The standing half of a swashplate must not be dragged round by its bearing. A 5 mm steel pin points aft from it into an upright guide plate, 6 mm thick, with a slot 8.2 mm wide; the part to be designed runs on the pin and in the slot. Drag of up to 1 N m, taken 45 mm from the mast, presses it sideways with 22 N. It travels up and down the slot, tilts 8° either way with the pin, and must stay in the slot while the pin slides 2.5 mm through it. It is put in through an 11.4 mm eye at the slot's top. The place is dusty and gets no regular oil. Forty a year.

Acetal runs dry on steel and aluminium, and a part this small is quickly turned from rod. Pressure on the pin is only 22 / (5 × 10) = 0.4 MPa.

The shape is a spool. Its 8 mm waist leaves 0.2 mm in the slot, enough to roll with little slack in the controls. Flanges of 11 mm keep it in the plate while the pin slides through the 5.1 mm bore, and they still pass the 11.4 mm eye.

The waist is 7.6 mm long for a 6 mm plate, 0.8 mm free on each side. That room is for the tilt: a flange overlaps the plate up to √(5.5² − 4.1²) = 3.7 mm above and below the pin, and there 8° moves it 3.7 × sin 8° = 0.5 mm, so it does not jam. With two flanges of 1.2 mm the spool is 10 mm long.

The part in build123d (millimetres):

```python
"""Guide roller."""

from build123d import *

LEAD_IN = 0.4
ROLLER_D = 8


def outline(*corners):
    """A face through corners (x, y) or (x, y, radius)."""
    with BuildSketch() as sketch:
        Polygon(*[c[:2] for c in corners], align=None)
        for x, y, r in (c for c in corners if len(c) > 2):
            fillet(sketch.vertices().sort_by_distance((x, y, 0))[0], r)
    return sketch.sketch


def turned(start, outside, inside=(), edge=LEAD_IN):
    """Revolves steps (diameter, up to z) about z from start; outer corners are chamfered."""
    def stairs(steps):
        return [(d / 2, z) for (d, top), low in zip(steps, [start] + [s[1] for s in steps]) for z in (low, top)]
    ring = stairs(outside) + stairs(inside or [(0, outside[-1][1])])[::-1]
    points = []
    for a, b, c in zip(ring[-1:] + ring, ring, ring[1:] + ring[:1]):
        u, v = Vector(a) - Vector(b), Vector(c) - Vector(b)
        if edge and b[0] and v.cross(u).Z > 0 and min(u.length, v.length) > 2.4 * edge:
            points += [tuple(Vector(b) + w.normalized() * edge)[:2] for w in (u, v)]
        else:
            points.append(b)
    revolve(Plane.XZ * outline(*points), Axis.Z)


with BuildPart() as roller:
    turned(-5, [(11, -3.8), (ROLLER_D, 3.8), (11, 5)], [(5.1, 5)], edge=0)

result = roller.part
```
